The first gear in a toy robot's drive sits on the motor's shaft and turns a crown gear at right angles to it.

- Motor: 3 V, 6,500 rpm, 0.8 mN m rated and 3 mN m stalled. The shaft is 2 mm, knurled near its end to 2.1 mm over the crests, and stands 9.5 mm out of the motor's face. A bearing boss takes up the first 1.6 mm.
- Crown gear: 24 teeth, module 0.5, 20 degrees. Its teeth lie 7.8 to 8.7 mm from the motor's face. Their tips come to 1.6 mm from the shaft's axis, and the disc behind them to 2.75 mm.
- Reduction 3:1.
- It must not slip or split on the shaft over the toy's life, including stalls.
- Volume: 50,000 a year.

A 3:1 reduction on 24 teeth means 8 teeth, so at module 0.5 the pitch diameter is 4 mm and the tips are at 5 mm. That leaves 0.25 mm to the crown's disc. The root is 2.75 mm across, so only 0.375 mm of metal stands over the 2 mm shaft. A plastic pinion that thin, pressed on a knurl, would be likely to creep and split. Brass holds.

The load itself is slight: at stall, 3 mN m over a 2 mm radius is 1.5 N on the teeth.

The blank is turned from free-cutting brass bar and reamed to 2 mm, then the teeth are hobbed and the burrs tumbled off. The pinion is a plain toothed cylinder, 4.5 mm long. Pressed on until it stands 0.2 mm past the shaft's end, it covers the crown's narrow tooth band with at least 1 mm to spare on both sides, so the press depth isn't critical.

The part in FreeCAD (millimetres):

```python
"""Motor pinion. Its end toward the motor is at z = 0, 5.2 mm from the motor's face; +z points away from the motor."""

import FreeCAD as App
import Part
from FreeCAD import Vector
from math import acos, cos, degrees, radians, sin, tan


MODULE = 0.5
BACKLASH = 0.1
Z_MOTOR = 8
SHAFT_D = 2


def teeth(count, backlash=BACKLASH):
    """An involute gear's outline, 20 degrees; a tooth points along +x."""
    pitch = MODULE * count / 2
    base, tip, root = pitch * cos(radians(20)), pitch + MODULE, pitch - 1.25 * MODULE

    def involute(r):
        a = acos(min(base / r, 1))
        return degrees(tan(a) - a)

    def half(r):
        return 90 / count - degrees(backlash / 2 / pitch) + involute(pitch) - involute(r)

    def at(r, way, tooth):
        angle = radians(360 * tooth / count + way * half(r))
        return Vector(r * cos(angle), r * sin(angle), 0)

    start, edges = max(base, root), []
    flank = [start, (start + tip) / 2, tip]
    for k in range(count):
        if start > root:
            edges.append(Part.makeLine(at(root, -1, k), at(start, -1, k)))
        edges.append(Part.Arc(*[at(r, -1, k) for r in flank]).toShape())
        edges.append(Part.makeLine(at(tip, -1, k), at(tip, 1, k)))
        edges.append(Part.Arc(*[at(r, 1, k) for r in flank[::-1]]).toShape())
        if start > root:
            edges.append(Part.makeLine(at(start, 1, k), at(root, 1, k)))
        edges.append(Part.makeLine(at(root, 1, k), at(root, -1, k + 1)))
    return Part.Face(Part.Wire(edges))


PINION_L = 4.5
PINION_BORE = SHAFT_D

part = teeth(Z_MOTOR).extrude(Vector(0, 0, PINION_L))
part = part.cut(Part.makeCylinder(PINION_BORE / 2, PINION_L))

result = part
Part.show(result)
```
